We need the threaded stem that holds a basin tap to its deck, 20,000 a year. Datum: the flat underside of the tap's body.

- Upward, it screws 9.5 mm into the body: 7.5 mm of M32x1.5 thread, then a relief.
- Downward, it passes a tap hole as small as 33 mm. Below the datum come 1.6 mm of seal, up to 35 mm of deck, 6 mm of washers, a 2 mm gap and a 9 mm nut with the same thread.
- Two hoses with 12 mm collars run through it, centred 6.5 mm to either side and 1 mm behind the axis. A 5.8 mm cable plug must pass before they are fitted.

A person leaning on the spout pulls it with 820 N. It stands in damp air, and the shop must be able to drive it home from below.

The stack below the body adds up to 53.6 mm, so the stem reaches 59 mm down; with the part inside the body it is 68.5 mm long.

The hose collars need a 25.2 mm circle. A 27 mm bore clears them by 0.9 mm and leaves about 1.6 mm of wall under the M32x1.5 thread. That section is 142 mm², so 820 N gives 5.8 MPa, and a stronger metal than brass would gain nothing.

CW617N tube suits it: thread the whole length, chamfer both ends and part off. Two opposite slots, 5 mm wide and 3 mm deep, are milled across the lower end for a driving tool, where they take no thread from the nut at the thickest deck.

The part in FreeCAD (millimetres):

```python
"""Shank, upright as fitted; the flat underside of the tap's body lies at z = 1."""

import FreeCAD as App
import Part
from FreeCAD import Vector

SHANK_D = 32
SHANK_BORE = 27
SHANK_TOP = 10.5
SHANK_END = -58
SHANK_SLOT = (5, 3)
SHANK_OUTLINE = [(SHANK_D - 2, SHANK_END), (SHANK_D, SHANK_END + 1), (SHANK_D, SHANK_TOP - 1), (SHANK_D - 2, SHANK_TOP)]


def turned(outline):
    """The solid inside a line of (diameter, z) points."""
    points = [(0, outline[0][1]), *((d / 2, z) for d, z in outline), (0, outline[-1][1])]
    points.append(points[0])
    profile = Part.Face(Part.makePolygon([Vector(x, 0, z) for x, z in points]))
    return profile.revolve(Vector(0, 0, 0), Vector(0, 0, 1), 360)


slot = Part.makeBox(
    SHANK_SLOT[0], 2 * SHANK_D, SHANK_SLOT[1],
    Vector(-SHANK_SLOT[0] / 2, -SHANK_D, SHANK_END),
)

bore = Part.makeCylinder(SHANK_BORE / 2, SHANK_TOP - SHANK_END + 2, Vector(0, 0, SHANK_END - 1))

shank = turned(SHANK_OUTLINE).cut(bore).cut(slot)

result = shank
Part.show(result)
```
